On each flank of a firefighting robot a pipe leads water from an inlet drum up to a shut-off valve. The drum is upright, 139.7 mm in diameter with a 4 mm wall, and the pipe enters its front horizontally. Measured from the drum's axis at the height of that entry, the valve's seat is centred 202 mm forward and 280 mm up, and its axis leans 17° back from vertical towards the hose guide above. The valve's flange is bored for 88.9 mm tube. Each pipe passes 40 L/s at up to 16 bar, with dirty water and frost to be expected. Two per robot make 80 a year.

The pipe has to turn 107° between two fixed axes, and the bend radius is what I can choose. The axes cross 238 mm from the pipe's end in the drum. A 200 mm radius would use 270 mm of that and doesn't fit. A radius of 150 uses 203 mm, leaving 35 mm straight at the drum and 90 mm at the valve.

The short straight is needed because the drum curves away: the pipe's flanks meet its wall 16 mm further in than its crown does. The other straight lets the flange slide on square.

I use 88.9 × 4 tube in 304 stainless steel, mandrel-bent so that the bore stays round, then welded and painted. The bore of 80.9 mm carries 40 L/s at 7.8 m/s. Pressure hardly loads it: 1.6 × 80.9 / (2 × 4) = 16 MPa. One bent tube has no weld in the turn to disturb the flow.

CAD program (build123d, mm):

```python
"""Riser. x runs aft and z up; the drum's axis is at x = 1270, the pipe enters it at z = 545, and y = 0 is the pipe's middle plane."""

import math
from functools import cache
from build123d import *

DRUM_AT = (1270, 790)
RISER_Z = 545
RISER_BEND = 150
RISER_LEAN = 17
RISER_D = 88.9
RISER_WALL = 4


def polar(r, degrees, centre=(0, 0)):
    return centre[0] + r * math.cos(math.radians(degrees)), centre[1] + r * math.sin(math.radians(degrees))


RISER_START, RISER_CENTRE = (DRUM_AT[0] - 50, RISER_Z), (DRUM_AT[0] - 85, RISER_Z + RISER_BEND)
RISER_KNEE = polar(RISER_BEND, 180 - RISER_LEAN, RISER_CENTRE)
RISER_TOP = polar(90, 90 - RISER_LEAN, RISER_KNEE)


@cache
def make_riser():
    with BuildPart() as p:
        with BuildLine(Plane.XZ):
            Line(RISER_START, (RISER_CENTRE[0], RISER_Z))
            ThreePointArc((RISER_CENTRE[0], RISER_Z), polar(RISER_BEND, 225, RISER_CENTRE), RISER_KNEE)
            Line(RISER_KNEE, RISER_TOP)
        with BuildSketch(Plane((RISER_START[0], 0, RISER_Z), z_dir=(-1, 0, 0))):
            Circle(RISER_D / 2)
            Circle(RISER_D / 2 - RISER_WALL, mode=Mode.SUBTRACT)
        sweep()
    return p.part


result = make_riser()
```
